For a push-along toy van we want a tyre that a child cannot get off its wheel. Use the wheel's axis as z, outward positive, with z 0 at the middle of the tread.

The hub enters from outside. Its flange, 48 mm across, sits at z 7. Below it a 40 mm sleeve runs inward to z −2, where a bead 41 mm across begins. Under the flange are two opposite V-shaped keys, 2.9 mm wide and 1.2 deep, and the assembler will not look where they point.

The floor is 40 mm from the axis. The wheel well has a radius of 43 mm, and its side wall is at z −15.3 at the nearest. A leaning child puts 152 N on one wheel. Indoors, dry, hard floors and rugs. Volume is 240,000 a year, four to a van.

Ride height fixes the diameter at 80 mm. The width of 24 mm leaves 3.3 mm to the well's side wall.

It is a PP moulding, hollow from the inner side, with a tread wall of about 3 mm instead of a solid ring that would sink and cool slowly. At 240,000 a year the cooling time counts.

The bore is 40.2 mm and ends at z −1.8. The hub's 41 mm bead snaps past it and holds behind with 0.2 mm of play. The seat at z 7 carries 36 V-shaped keyways, so the hub's two keys find a pair within 5° of any position.

The tread has 28 grooves on each half, 1.1 to 1.2 mm deep and set half a pitch apart. They run out to the edges, so each half draws along the axis, and the mould parts at the middle of the tread.

The part in CadQuery (millimetres):

```python
"""Tyre. About z, outer face up, hollow from the inner side."""

import cadquery as cq

SKIN = 2
GAP, PLAY = 0.3, 0.2  # between mouldings, and at keys and snaps
TYRE_D = 80
TYRE_W = 24
GROOVES = 28
HUB_D = 48
HUB_SEAT = 7
SLEEVE_D = 40
SLEEVE_END = -2
KEY_W = 2.9
KEY_H = 1.2
KEYWAYS = 36


def key(x0, x1, play=0):
    """A V under the hub's flange. The tyre has a ring of them, so that the hub finds one however it is turned."""
    return (
        cq.Workplane("YZ", origin=(x0, 0, HUB_SEAT))
        .polyline([(-KEY_W / 2 - play, 0), (0, -KEY_H - play), (KEY_W / 2 + play, 0)])
        .close()
        .extrude(x1 - x0)
    )


r, w, seat, bore = TYRE_D / 2, TYRE_W / 2, HUB_D / 2 + GAP, SLEEVE_D / 2 + 0.1
corners = {(r - 3.2, w - 2.4): 1.5, (r - 0.5, -w): 1, (r - 0.5, w - 0.4): 3.5, (seat + 4, w): 4}  # place: radius
inner, heel, shoulder, lip = corners
points = [
    (bore + 0.1, HUB_SEAT), (bore, 0), (bore, SLEEVE_END + PLAY), (bore + 1.8, SLEEVE_END + PLAY), (bore + SKIN, HUB_SEAT - SKIN),
    (seat + 1.2, HUB_SEAT - SKIN), (seat + 5, w - 2.2), inner, (r - 2.8, -w),
    heel, (r, 0), shoulder, lip, (seat, HUB_SEAT + 1.5), (seat - 0.1, HUB_SEAT),
]
section = cq.Sketch().polygon(points + points[:1])
for corner, radius in corners.items():
    section = section.reset().vertices(cq.selectors.NearestToPointSelector((*corner, 0))).fillet(radius)
section.reset()

tyre = cq.Workplane("XZ").placeSketch(section).revolve(360, (0, 0, 0), (0, 1, 0))

grooves = (
    cq.Workplane("XY", origin=(0, 0, -w - 1))
    .polarArray(r + 0.2, -90 / GROOVES, 360, GROOVES)
    .rect(3.6, 2.6)
    .extrude(w, taper=1.5)
)
tyre = tyre.cut(grooves).cut(grooves.rotate((0, 0, 0), (1, 0, 0), 180))

keyway = key(bore - 0.5, bore + 1.7, PLAY / 2).val()
keyways = cq.Workplane("XY").polarArray(0, 0, 360, KEYWAYS).eachpoint(lambda loc: keyway.moved(loc))
result = tyre.cut(keyways)
```
